Design the shell that anchors one leg of a removable pool ladder in a 100 mm concrete slab. Zero: its top, at the clamped rail's axis.

- Rail: 43 mm tube, upright, lowered in from above. It stands at depth 73 on a separate floor piece that closes the shell at 76.
- Wedge: 31 mm high, top at depth 29, back 16.4 mm wide, sides opening 15° each toward the rail. The back is 44.6 mm from the axis at that depth, leaning out 7° downward. It travels 10 mm up and 13 down.
- Its upright M6 screw, 32 mm out, pulls up to 3.3 kN on an 18 mm washer; the head stays below zero.
- Earth spring: 42 × 10 mm, opposite the wedge, back at 23.5 mm, top at depth 30. Its M4 stud, with a 5.5 mm flange, leaves at depth 40.
- Cover ring: a 100 mm dish round the rail. It lies on the shell's top, flat out to 45 mm from the axis; its rim meets the deck at depth 6.2.

A 400 N pull acts 525 mm up. Chlorinated water; 20,000 a year, cheaply.

Concrete backs the shell, so an injection moulding in PA6-GF30 is strong enough and cheap at 20,000 a year. The mould has a split cavity and a core from each end.

The body is 52 mm across, with a housing for the wedge. A 49 mm funnel leads the rail into a bore that narrows to 44 mm at depth 30 and opens both ways for draft. Two lands, 8 mm wide and 120° either side of the wedge, have no draft: the clamped rail seats on them from the mouth to the floor, which resists the pull's leverage.

The washer bears on a ledge 6 mm down, 4 mm thick, carried by 9 mm deep ribs. The screw's hole is a slot, since the screw follows the wedge along its slope. Opposite lies a 10.4 mm groove for the earth spring, with a flat pad outside and a drilled 5.7 mm stud hole. Two ring ribs, 5.5 mm proud, key the shell into the slab.

CAD program (FreeCAD, mm):

```python
"""Socket, about the bore's axis, with its top at z = 0 and the wedge toward +y; the clamped rail's axis is at y = -0.5."""

import FreeCAD as App
import Part
from FreeCAD import Vector
from math import cos, radians, sin, tan

TUBE_D = 43
SOCKET_D, SOCKET_H = 52, 76  # the top stands proud of the deck, inside the cover ring
HOUSING_W, HOUSING_Y, HOUSING_L, HOUSING_R = 23, 44.5, 48, 8  # width at its back
SLOPE, SPREAD = 7, 15  # degrees: the back leans out downward, the sides open toward the bore
RIB_OUT, RIB_T, RIB_DEPTHS = 5.5, 3, (28, 52)
SPIGOT_H = 3
SPIGOT_IN = 2.5
BORE_D, WAIST = 44, 30  # narrowest bore and its depth
MOUTH_D, MOUTH_H, MOUTH_ANGLE = 49, 6, 30  # leads the rail in
LAND_W, LAND_ANGLES = 8, (210, 330)  # two straight lands, 120 degrees from the wedge, seat the rail from top to bottom
POCKET_W, POCKET_Y, POCKET_L, POCKET_R = 17, 40.5, 44, 4
LEDGE_DEPTH, LEDGE_T, LEDGE_Y = 6, 4, 42.6
JOIST_T, JOIST_H, JOIST_X, JOIST_Y = 3.5, 9, 5.5, 24.6  # carry the ledge round the screw's slot
STUD_DEPTH, STUD_HOLE, PAD_D, PAD_T = 40, 5.7, 11, 3  # between the ribs, down in the slab
DRAFT = 0.6
WEDGE_H = 31
WEDGE_DEPTH = 29
SCREW_Y = 31.5
SCREW_HOLE = 6.6
TAKE_UP = WEDGE_DEPTH - LEDGE_DEPTH - LEDGE_T - JOIST_H  # for tolerances and the tube's give
RELEASE = SOCKET_H - SPIGOT_H - WEDGE_DEPTH - WEDGE_H  # the screw is backed out so far, and a tap on its head frees the wedge
STRIP_W = 10
STRIP_PLAY = 0.4
GROOVE_H, GROOVE_ANGLE = 2, 270  # behind the clamped rail, between the lands: the leaf is never pressed flat
WASHER = {8: (8.4, 16, 1.6), 6: (6.4, 18, 1.6), 4: (4.3, 9, 0.8)}  # ISO 7089; M6: ISO 7093
TUBE_R = TUBE_D / 2
SHIFT = (BORE_D - TUBE_D) / 2  # the clamped rail stands so far off the bore's axis
RUN, TAPER = tan(radians(SLOPE)), tan(radians(DRAFT))
AXIS = (Vector(0, 0, 0), Vector(0, 0, 1))
DOWNHILL = Vector(0, RUN, -1)  # along the slope, for each mm of depth
OUTWARD = Vector(cos(radians(GROOVE_ANGLE)), sin(radians(GROOVE_ANGLE)), 0)
GROOVE_BED = Vector(0, -SHIFT, 0) + OUTWARD * (TUBE_R + GROOVE_H)  # the strip's bed, facing outward


def flared(width, back, length, radius, crown=0, out=0):
    """The plan of housing, wedge pocket or screw recess: so wide at its back, and wider toward the bore."""
    width += 2 * out * tan(radians(45 - SPREAD / 2))
    back, length, radius = back + out, length + out, radius + out
    front = width / 2 + length * tan(radians(SPREAD))
    apex = Vector(0, back + crown, 0)
    corner = Vector(width / 2, back, 0)
    along_side = (Vector(front, back - length, 0) - corner).normalize()
    along_back = (apex - corner).normalize()
    half = along_side.getAngle(along_back) / 2
    right = [
        corner + along_side * (radius / tan(half)),
        corner + (along_side + along_back).normalize() * (radius / sin(half) - radius),
        corner + along_back * (radius / tan(half)),
    ]
    left = [Vector(-p.x, p.y, 0) for p in reversed(right)]
    sides = Part.makePolygon(
        [left[2], Vector(-front, back - length, 0), Vector(front, back - length, 0), right[0]]
    )
    rear = Part.makePolygon([right[2], apex, left[0]] if crown else [right[2], left[0]])
    return Part.Wire(sides.Edges + [Part.Arc(*right).toShape()] + rear.Edges + [Part.Arc(*left).toShape()])


def housing_plan(depth, out=0):
    """Widened by out; the back is crowned for draft."""
    crown = HOUSING_W * TAPER
    return flared(HOUSING_W, HOUSING_Y + depth * RUN - crown, HOUSING_L, HOUSING_R, crown, out)


def extrude_plan(plan, depth, path):
    """The plan, laid at its depth and carried along the path."""
    return Part.Face(plan).translated(Vector(0, 0, -depth)).extrude(path)


def socket_outline(depth, out, height):
    """Housing and tube together, from the depth upward."""
    tube = Part.makeCylinder(SOCKET_D / 2 + out, height, Vector(0, 0, -depth)).rotated(*AXIS, 90)
    return tube.fuse(extrude_plan(housing_plan(depth, out), depth, Vector(0, 0, height)))


def slot_plan(depth, radius):
    """The screw's slot, from its place at full take-up to that at release."""
    near, far = SCREW_Y - TAKE_UP * RUN, SCREW_Y + RELEASE * RUN
    a, b = Vector(radius, far, -depth), Vector(-radius, far, -depth)
    c, d = Vector(-radius, near, -depth), Vector(radius, near, -depth)
    return Part.Wire([
        Part.Arc(a, Vector(0, far + radius, -depth), b).toShape(),
        Part.LineSegment(b, c).toShape(),
        Part.Arc(c, Vector(0, near - radius, -depth), d).toShape(),
        Part.LineSegment(d, a).toShape(),
    ])


def joist(length):
    """Along +x from the axis, hanging from the ledge and thinner at its foot."""
    top = -LEDGE_DEPTH - LEDGE_T
    foot = JOIST_T - 2 * JOIST_H * TAPER
    profile = Part.makePolygon([
        Vector(0, -foot / 2, top - JOIST_H),
        Vector(0, foot / 2, top - JOIST_H),
        Vector(0, JOIST_T / 2, top),
        Vector(0, -JOIST_T / 2, top),
        Vector(0, -foot / 2, top - JOIST_H),
    ])
    return Part.Face(profile).extrude(Vector(length, 0, 0))


def socket_hollows():
    """What the cores leave: mouth, bore and screw recess from above; bore, groove and wedge pocket from below."""
    ceiling = LEDGE_DEPTH + LEDGE_T
    land = Part.makeBox(SOCKET_D / 2, LAND_W, SOCKET_H, Vector(0, -LAND_W / 2, -SOCKET_H))
    lands = (
        land.rotated(*AXIS, LAND_ANGLES[0])
        .fuse(land.rotated(*AXIS, LAND_ANGLES[1]))
        .cut(Part.makeCylinder(TUBE_R, SOCKET_H, Vector(0, 0, -SOCKET_H)))
        .translated(Vector(0, -SHIFT, 0))
    )

    mouth = Part.makeCone(
        MOUTH_D / 2 - MOUTH_H * tan(radians(MOUTH_ANGLE)), MOUTH_D / 2, MOUTH_H, Vector(0, 0, -MOUTH_H)
    ).rotated(*AXIS, 90)
    recess_plan = (POCKET_W, LEDGE_Y, POCKET_L, WASHER[6][1] / 2)
    recess = Part.makeLoft(
        [
            flared(*recess_plan).translated(Vector(0, 0, -LEDGE_DEPTH)),
            flared(*recess_plan, out=LEDGE_DEPTH * TAPER),
        ],
        True,
        True,
    )
    slot = Part.makeLoft(
        [slot_plan(ceiling, SCREW_HOLE / 2), slot_plan(LEDGE_DEPTH, SCREW_HOLE / 2 + LEDGE_T * TAPER)],
        True,
        True,
    )

    # the bore widens both ways from its waist
    upper_bore = Part.makeCone(BORE_D / 2, BORE_D / 2 + WAIST * TAPER, WAIST, Vector(0, 0, -WAIST))
    lower_bore = Part.makeCone(
        BORE_D / 2 + (SOCKET_H - WAIST) * TAPER, BORE_D / 2, SOCKET_H - WAIST, Vector(0, 0, -SOCKET_H)
    )
    bore = (
        upper_bore.rotated(*AXIS, LAND_ANGLES[0])
        .fuse(lower_bore.rotated(*AXIS, LAND_ANGLES[0]))
        .cut(lands)
    )

    joists = joist(SOCKET_D).translated(Vector(-SOCKET_D / 2, JOIST_Y, 0))
    for x in (-JOIST_X, JOIST_X):
        joists = joists.fuse(joist(SOCKET_D / 2).rotated(*AXIS, 90).translated(Vector(x, JOIST_Y, 0)))
    # for the earth contact
    groove_w = STRIP_W + STRIP_PLAY
    groove = (
        Part.makeBox(
            PAD_T, groove_w, SOCKET_H - WAIST, Vector(TUBE_R + GROOVE_H - PAD_T, -groove_w / 2, -SOCKET_H)
        )
        .rotated(*AXIS, GROOVE_ANGLE)
        .translated(Vector(0, -SHIFT, 0))
    )
    pocket = extrude_plan(
        flared(POCKET_W, POCKET_Y + ceiling * RUN, POCKET_L, POCKET_R), ceiling, DOWNHILL * (SOCKET_H - ceiling)
    ).cut(joists)
    spigot = socket_outline(SOCKET_H, -SPIGOT_IN, SPIGOT_H)
    return [bore, mouth, recess, slot, pocket, groove, spigot]


def socket_moulding():
    socket = Part.makeCylinder(SOCKET_D / 2, SOCKET_H, Vector(0, 0, -SOCKET_H)).rotated(*AXIS, 90)
    socket = socket.fuse(extrude_plan(housing_plan(0), 0, DOWNHILL * SOCKET_H))
    # ribs key it into the concrete; they thin away from the mould's split
    for depth in RIB_DEPTHS:
        diamond = [(0, RIB_T / 2), (-RIB_T / 2 / TAPER, 0), (0, -RIB_T / 2), (RIB_T / 2 / TAPER, 0), (0, RIB_T / 2)]
        thinning = Part.Face(
            Part.makePolygon([Vector(x, -2 * HOUSING_Y, z - depth) for x, z in diamond])
        ).extrude(Vector(0, 4 * HOUSING_Y, 0))
        rib = socket_outline(depth, RIB_OUT, 2 * RIB_T).translated(Vector(0, 0, -RIB_T))
        socket = socket.fuse(rib.common(thinning))
    # pad for the earth stud
    pad = Part.makeCone(
        PAD_D / 2 + PAD_T,
        PAD_D / 2,
        PAD_T,
        GROOVE_BED - Vector(0, 0, STUD_DEPTH),
        OUTWARD,
    )
    socket = socket.fuse(pad)
    for hollow in socket_hollows():
        socket = socket.cut(hollow)
    return socket


stud_hole = Part.makeCylinder(
    STUD_HOLE / 2,
    3 * PAD_T,
    GROOVE_BED - Vector(0, 0, STUD_DEPTH) - OUTWARD * (3 * PAD_T / 2),
    OUTWARD,
)

result = socket_moulding().cut(stud_hole).removeSplitter()
Part.show(result)
```
